- Passes a servo motor's torque to the gear that turns a robot's waist.
- Datum: the motor's flange face, distances measured along its shaft.
- Shaft: 35 mm, ends at 75 mm, with a shoulder at 8 mm, a 10 mm key standing 3 mm proud and an M8 thread in its end.
- Mating gear: spur, module 3, 90 teeth, 20° pressure angle, 25 mm wide, from 51 to 76 mm. Axes are 168 mm apart.
- It enters through an 82 mm bore with the motor.
- Torque 30 N m steady and 67 N m peak, in both directions, at up to 3,200 rpm, in grease.
- 400 a year.

The centre distance fixes the teeth: 2 × 168 / 3 − 90 = 22. The tip circle is 72 mm, which passes the 82 mm bore.

The peak tooth force is 67 / 0.033 = 2.03 kN. Over 25 mm of tooth, with a form factor of 0.33, that bends the root with 82 MPa. Reversals and wear matter more, so the part is 42CrMo4: turned, broached, hobbed and hardened, with a ground bore.

- **Length, 68 mm:** it runs from the shaft's shoulder to 76 mm, 1 mm past the shaft's end. An end screw with a disc therefore clamps the pinion and not the shaft.
- **Teeth:** 27 mm wide, 2 mm more than the gear.
- **Hub:** 55 mm, below the 58.5 mm root circle, so the hob runs out freely.
- **Keyway:** it leaves at least 7.8 mm of metal under the tooth roots.

The model, in FreeCAD:

```python
"""Waist pinion. z = 0 is its toothed end, 76 mm from the motor's flange face; z runs toward the motor."""

import math
import FreeCAD as App
import Part
from FreeCAD import Vector


def polar(radius, angle):
    return Vector(radius * math.cos(math.radians(angle)), radius * math.sin(math.radians(angle)), 0)


SHAFT, KEY = 35, 10
KEY_HEIGHT, MOTOR_COLLAR = 3, 8  # DIN 6885 key, over the shaft; the shoulder against which an end screw draws each gear, from the flange
MODULE, PINION, WIDTH = 3, 22, 25
GEAR_LEVEL = 16
BACKLASH = 0.15
WAIST_MOTOR_SEAT = 92


def pinion_blank(seat):
    """Its hub reaches up to the shoulder of the motor, which stands on that seat."""
    top, end = WIDTH + 2, seat - MOTOR_COLLAR - GEAR_LEVEL
    tip, hub, bore = MODULE * (PINION + 2) / 2, (SHAFT + 20) / 2, SHAFT / 2
    edge = 0.5
    outside = [(tip - edge, 0), (tip, edge), (tip, top - edge), (tip - edge, top), (hub, top), (hub, end - edge), (hub - edge, end)]
    inside = [(bore + edge, end), (bore, end - edge), (bore, edge), (bore + edge, 0)]
    points = [Vector(r, 0, z) for r, z in outside + inside]
    profile = Part.Face(Part.makePolygon(points + points[:1]))
    # start the turn in a tooth gap, over the keyway, so that the seam splits no tooth
    profile.rotate(Vector(0, 0, 0), Vector(0, 0, 1), 180 / PINION)
    return profile.revolve(Vector(0, 0, 0), Vector(0, 0, 1), 360)


def spline(points):
    curve = Part.BSplineCurve()
    curve.interpolate(points)
    return curve.toShape()


def tooth_gaps(module, teeth):
    """The gaps of a 20 degree involute gear, with a tooth on the x axis."""
    pitch = module * teeth / 2
    base, root, tip = pitch * math.cos(math.radians(20)), pitch - 1.25 * module, pitch + 1.2 * module

    def involute(r):
        angle = math.acos(min(base / r, 1))
        return math.tan(angle) - angle

    def flank(r, sign):
        return polar(r, sign * math.degrees((math.pi * module / 2 + BACKLASH) / (2 * pitch) + involute(r) - involute(pitch)))

    start = max(base, root)
    sides = [[flank(start + (tip - start) * k / 4, sign) for k in range(5)] for sign in (-1, 1)]
    bottom = [sides[1][0], *([flank(root, 1), flank(root, -1)] if root < base else []), sides[0][0]]
    edges = [spline(sides[0]), Part.makeLine(sides[0][-1], sides[1][-1]), spline(sides[1][::-1])]
    edges += [Part.makeLine(a, b) for a, b in zip(bottom, bottom[1:])]
    gap = Part.Face(Part.Wire(edges))
    return [gap.rotated(Vector(0, 0, 0), Vector(0, 0, 1), 360 * (k + 0.5) / teeth) for k in range(teeth)]


seat = WAIST_MOTOR_SEAT

blank = pinion_blank(seat)
keyway = Part.makeBox(SHAFT / 2 + KEY_HEIGHT + 0.3, KEY, seat, Vector(0, -KEY / 2, 0))  # keyway, DIN 6885
gaps = [gap.extrude(Vector(0, 0, 40)) for gap in tooth_gaps(MODULE, PINION)]

result = blank.cut([keyway] + gaps)
Part.show(result)
```
